The floor bar of one leg of a clothes rack carries a small fixed peg with a head, standing up from the top of the bar.

- The bar is painted steel tube, 16 mm across, with a 3.3 mm hole straight down through both walls.
- The head must stand about 7 mm above the bar, with at least 5 mm free beneath it.
- Under the bar there is less than 3.9 mm to the floor, and nothing may touch it.
- The peg is fitted once, must not loosen, and has no sharp edge to catch washing.
- The room is damp.

One is needed for each rack: 150,000 a year.

A headed peg fixed through a plain hole is a rivet with a neck. At this volume it is cold headed from C10C steel and zinc plated.

The neck is 4.5 mm thick and 5.5 mm long, which gives the free height under the head. It is wider than the 3.3 mm hole, so it stands on the top wall. The head is 7.5 mm across and 1.6 mm high, and brings the peg to 7.1 mm above the bar. A plain dome of that size would run out at its rim into a sharp edge of about 46°, which can catch washing. So the head has a straight rim 0.6 mm high under a smooth dome of 1 mm, with both edges of the rim rounded to 0.3 mm.

A 3 mm tail passes through both walls and is peened over below into a dome 5 mm across. This dome stands only 1.2 mm below the tube and stays clear of the floor.

The model, in CadQuery:

```python
"""Stud. As set: its neck stands on the floor bar. z = 0 is the underside of the head, 5.5 mm above the top of the bar."""

import math
import cadquery as cq

TUBE = 16
STUD_HEAD, STUD_HEAD_H, STUD_NECK, STUD_NECK_H = 7.5, 1.6, 4.5, 5.5
STUD_RIM, STUD_EDGE = 0.6, 0.3  # a straight rim under the dome, with round edges that can't catch washing
STUD_TAIL = 3
STUD_SET = 5
STUD_SET_H = 1.2


def dome_middle(r, height):
    """The middle (r, height over the rim) of a dome's arc from its tip to its rim."""
    radius = (r**2 + height**2) / (2 * height)
    angle = math.atan2(height, r)
    return radius * math.sin(angle), height - radius * (1 - math.cos(angle))


def domed(corners, top, bottom=0):
    """A round piece from its corners (r, z), with a dome of that height on the first, and on the last if given."""
    (r0, z0), (r1, z1) = corners[0], corners[-1]
    r, h = dome_middle(r0, top)
    profile = (
        cq.Workplane("XZ")
        .moveTo(0, z0 + top)
        .threePointArc((r, z0 + h), (r0, z0))
        .polyline(corners[1:], includeCurrent=True)
    )
    if bottom:
        r, h = dome_middle(r1, bottom)
        profile = profile.threePointArc((r, z1 - h), (0, z1 - bottom))
    else:
        profile = profile.lineTo(0, z1)
    return profile.close().revolve(360, (0, 0, 0), (0, 1, 0))


end = -STUD_NECK_H - TUBE
corners = [
    (STUD_HEAD / 2, STUD_RIM),
    (STUD_HEAD / 2, 0),
    (STUD_NECK / 2, 0),
    (STUD_NECK / 2, -STUD_NECK_H),
    (STUD_TAIL / 2, -STUD_NECK_H),
    (STUD_TAIL / 2, end),
    (STUD_SET / 2, end),
]

stud = domed(corners, STUD_HEAD_H - STUD_RIM, STUD_SET_H)
result = stud.faces("%CYLINDER").faces(">Z").edges("%CIRCLE").fillet(STUD_EDGE)  # both edges of the rim
```
